Wanted: the body of a screw compressor's intake valve. A poppet in it opens downward by suction and is pushed shut by air under its piston.

Datum: centre of the casing's intake face, z up.
- Casing: 62 mm opening, four M8 threads at x, y ±40.
- Cap: lies on z 42, four M5 screws at ±28. It clamps a rubber seat, 71 mm across and 1 mm thick, to 0.8 mm.
- Poppet: 50 mm disc, 25 mm piston, 10 mm stroke. Shut, its nose is at z 14 and its lip seal at z 22 to 25. A 9 mm spring stands under it at z 4.
- Control valve: G1/8 thread facing the front at y −49, z 11.

1,890 l/min of air pass through. Control air reaches 12.5 bar. Below the poppet there is vacuum or oil mist, up to 100 °C. 1,500 a year.

The air must flow round a cylinder that stands in the middle of its path. I hang the cylinder on one bridge across the bore, 12 mm wide at its top, and the control air is drilled through that bridge. About 1,625 mm² stay open beside them, where the air passes at 31.5 million / 1,625 = 19 m/s.

A356 in a gravity die suits 1,500 a year: bridge, cylinder and flange come in one piece with 2° draft. Only faces, O-ring groove, cylinder, holes and port are machined.

The cylinder is bored to 25 mm from z 26 down to z 4. The lip seal stays inside it over the whole stroke, and its floor stops the poppet's nose after 10 mm.

The top has a recess 72 mm wide and 0.8 mm deep, so the cap lands on metal and squeezes the rubber by 0.2 mm. An O-ring groove seals the foot, inside the four M8 screws.

The part in CadQuery (millimetres):

```python
"""Intake body."""

import math
import cadquery as cq

PITCH = {4: 0.7, 5: 0.8, 6: 1, 8: 1.25, 10: 1.5}
SPOT_FACE, LEAD_IN = 4, 0.7  # most metal over a spot face; chamfer of a seat
DIE_DRAFT = 2  # in a gravity die
FACE_GROOVE = (4, 2.3)
CLEARANCE = {4: 4.5, 5: 5.5, 6: 6.6, 8: 9, 10: 11}
PIPE = {  # ISO 228: major diameter, pitch, tap drill, port depth, seat, stud length, across flats, bore
    "G1/8": (9.73, 0.907, 8.8, 8.5, 17, 7, 14, 5),
    "G1/4": (13.16, 1.337, 11.8, 12.5, 21, 10, 17, 7),
    "G1/2": (20.96, 1.814, 19, 14.5, 33, 12, 27, 13),
    "G3/4": (26.44, 1.814, 24.5, 16.5, 38, 14, 32, 17),
}
GASKET = 0.8
INTAKE_FLANGE = 100
INTAKE_BOLT = 40
INTAKE_BORE = 62
INTAKE_H, INTAKE_FLANGE_T, INTAKE_D, INTAKE_GROOVE = 42, 10, 76, 74
INTAKE_PISTON = 25
CYLINDER_Z = (4, 26)
CONTROL_PORT = (0, -49, 11)
INTAKE_BRIDGE = (12, 70, 16)
INTAKE_CAP_SCREW = 28
CAP_EAR = 13
SEAT_D = 71


def square(half):
    return [(u, v) for u in (-half, half) for v in (-half, half)]


def slope(height):
    return height * math.tan(math.radians(DIE_DRAFT))


def drafted(x0, x1, y0, y1, height, r):
    """A cast block along z that has these sizes at its tip and grows toward its root."""
    grow = slope(height)
    root = cq.Sketch().rect(x1 - x0 + 2 * grow, y1 - y0 + 2 * grow).vertices().fillet(r + grow)
    tip = cq.Sketch().rect(x1 - x0, y1 - y0).vertices().fillet(r)
    return (
        cq.Workplane("XY", origin=((x0 + x1) / 2, (y0 + y1) / 2, 0))
        .placeSketch(root, tip.moved(cq.Location(cq.Vector(0, 0, height))))
        .loft(ruled=True)
    )


def turned(profile, at=(0, 0, 0)):
    """Revolves a closed profile of (radius, height) points about z."""
    return cq.Workplane("XZ", origin=at).polyline(profile).close().revolve(360, (0, 0, 0), (0, 1, 0))


def inside_corners(body):
    """The sharp edges at which two faces of a casting close on each other."""
    piece = body.solids().val()
    rims = [(face, face.Edges()) for face in piece.Faces()]

    def hollow(edge):
        middle = edge.positionAt(0.5)
        normals = [face.normalAt(middle).normalized() for face, rim in rims if any(edge.isSame(e) for e in rim)]
        return (
            len(normals) == 2
            and normals[0].dot(normals[1]) < 0.9
            and piece.isInside(middle + (normals[0] - normals[1]) * 0.05)
        )

    return [edge for edge in piece.Edges() if hollow(edge)]


def boss(d, height, at=(0, 0, 0)):
    """A cast boss that has this diameter at its tip."""
    return turned([(0, 0), (d / 2 + slope(height), 0), (d / 2, height), (0, height)], at)


def port_block():
    """The cast block around the control port, with its left flank as a spline surface."""
    block = drafted(-12, 12, CONTROL_PORT[1] - 1.5, -30, 2 * CONTROL_PORT[2], 2)
    flank = block.faces("<X").val()
    faces = [face for face in block.faces().vals() if not face.isSame(flank)]
    shell = cq.Shell.makeShell([*faces, flank.toNURBS()])
    return cq.Workplane(obj=cq.Solid.makeSolid(shell))


def intake_casting():
    """The valve's body as cast, parted on its lower face."""
    half, (web, span, height) = INTAKE_FLANGE / 2, INTAKE_BRIDGE
    body = boss(INTAKE_D, INTAKE_H)
    for x, y in square(INTAKE_CAP_SCREW):
        body = body.union(boss(CAP_EAR, INTAKE_H, (x, y, 0)))
    body = body.union(drafted(-half, half, -half, half, INTAKE_FLANGE_T + 1, 10))
    body = body.union(port_block())
    body = body.newObject(inside_corners(body)).fillet(2)

    bore = INTAKE_BORE / 2
    body = body.cut(turned([(0, 0), (bore, 0), (bore + slope(INTAKE_H), INTAKE_H), (0, INTAKE_H)]))
    # bridge and cylinder for the poppet's piston
    body = body.union(drafted(-web / 2, web / 2, -span / 2, span / 2, height, 1))
    body = body.union(boss(INTAKE_PISTON + 10, CYLINDER_Z[1]))
    corners = [edge for edge in inside_corners(body) if -8 <= edge.positionAt(0.5).x <= 8]
    return body.newObject(corners).fillet(2.5)


body = intake_casting()

# gasket's seat
body = body.cut(cq.Workplane("XY", origin=(0, 0, INTAKE_H)).circle((SEAT_D + 1) / 2).extrude(-GASKET))

# piston's cylinder, bored H7, with a lead-in
body = body.copyWorkplane(cq.Workplane("XY", origin=(0, 0, CYLINDER_Z[1]))).cskHole(
    INTAKE_PISTON, INTAKE_PISTON + 2 * LEAD_IN, 90, depth=CYLINDER_Z[1] - CYLINDER_Z[0]
)

# flange bolts, spot-faced
body = (
    body.copyWorkplane(cq.Workplane("XY", origin=(0, 0, INTAKE_FLANGE_T + SPOT_FACE)))
    .pushPoints(square(INTAKE_BOLT))
    .cboreHole(CLEARANCE[8], 15, SPOT_FACE)
)

# blind M5 threads for the cap, drilled three pitches deeper
d, depth = 5, 12
core, drilled = d - PITCH[d], depth + 3 * PITCH[d]
thread = [
    (0, 0),
    (d / 2, 0),
    (d / 2, -depth),
    (core / 2, -depth),
    (core / 2, -drilled),
    (0, -drilled - 0.3 * core),
]
for x, y in square(INTAKE_CAP_SCREW):
    body = body.cut(turned(thread, (x, y, INTAKE_H)))

# control port with its spot face, and the passage to the cylinder
d, pitch, core, depth, seat = PIPE["G1/8"][:5]
x, y, z = CONTROL_PORT
port = cq.Workplane("XZ", origin=CONTROL_PORT)
body = (
    body.cut(port.circle(seat / 2).extrude(SPOT_FACE))
    .cut(port.circle(d / 2).extrude(-depth))
    .cut(port.circle(core / 2).extrude(-(depth + round(2 * pitch))))
    .cut(cq.Workplane("XZ", origin=(x, y, z - 2)).circle(4 / 2).extrude(y + INTAKE_PISTON / 2 - 1))
)

# O-ring's groove in the lower face
width, depth = FACE_GROOVE
body = body.cut(
    cq.Workplane("XY").circle((INTAKE_GROOVE + width) / 2).circle((INTAKE_GROOVE - width) / 2).extrude(depth)
)

result = body
```
